A 12 mm acrylic counter top should look thicker along its two long sides and hide the steelwork under it.

- Datum: the top's underside and its outer edge.
- The straight run is 2400 mm long. Rounded corner pieces continue it at both ends and will copy its section.
- The edge should look at least 30 mm thick in all, flush with the top's edge.
- Steel tubes begin 35 mm in from the edge. At the back, a cabinet lies 27 mm below the underside, and its doors must stay free.
- It carries no load of its own, but must not come loose when guests lean on the top.
- Indoors, 15 to 35 °C; coffee and cleaners run down it.
- 400 a year.

Over 2400 mm and 20 K, acrylic grows about 2.3 mm more than aluminium would. A bonded metal strip would strain the glue line and could bow the top, so the strip is acrylic like the top, and both move together.

It is 23 mm high, which makes the edge look 35 mm thick and stays 4 mm above the cabinet at the back. It is 25 mm wide, so 10 mm remain before the steel tubes. That width gives a glue face of 2400 x 25 mm for a strip weighing about 1.6 kg, so no screws are needed.

The section is a plain rectangle along the whole length. It is sawn from strip and cut square, and the corner pieces butt against its ends.

The part in build123d (millimetres):

```python
"""Long edge strip. The origin is its middle, with x along it and z up: the top's underside is at z = 11.5, and the top's outer edge at y = -12.5 in front and y = 12.5 at the back."""

from build123d import *

TOP_X = 1250
TOP_R = 50
EDGE_HIGH = 23
EDGE_WIDE = 25


def across(axis, at):
    return {"x": Plane.YZ, "y": Plane.ZX, "z": Plane.XY}[axis].offset(at)


def spot(axis, point):
    return (point[1], point[0]) if axis == "y" else (point[0], point[1])


def outline(axis, at, points):
    """A polygon; a third number at a point is the radius of that corner."""
    with BuildSketch(across(axis, at)) as sketch:
        corners = [spot(axis, p) for p in points]
        turn = sum(a[0] * b[1] - a[1] * b[0] for a, b in zip(corners, corners[1:] + corners[:1]))
        Polygon(*corners[::1 if turn > 0 else -1], align=None)
        for p in points:
            if len(p) > 2 and p[2]:
                fillet(sketch.vertices().sort_by_distance((*spot(axis, p), 0))[0], p[2])
    return sketch.sketch


def rect(axis, at, u0, u1, v0, v1, r=0):
    return outline(axis, at, [(u0, v0, r), (u1, v0, r), (u1, v1, r), (u0, v1, r)])


length = 2 * (TOP_X - TOP_R)

with BuildPart() as strip:
    extrude(rect("x", -length / 2, -EDGE_WIDE / 2, EDGE_WIDE / 2, -EDGE_HIGH / 2, EDGE_HIGH / 2), length)

result = strip.part
```
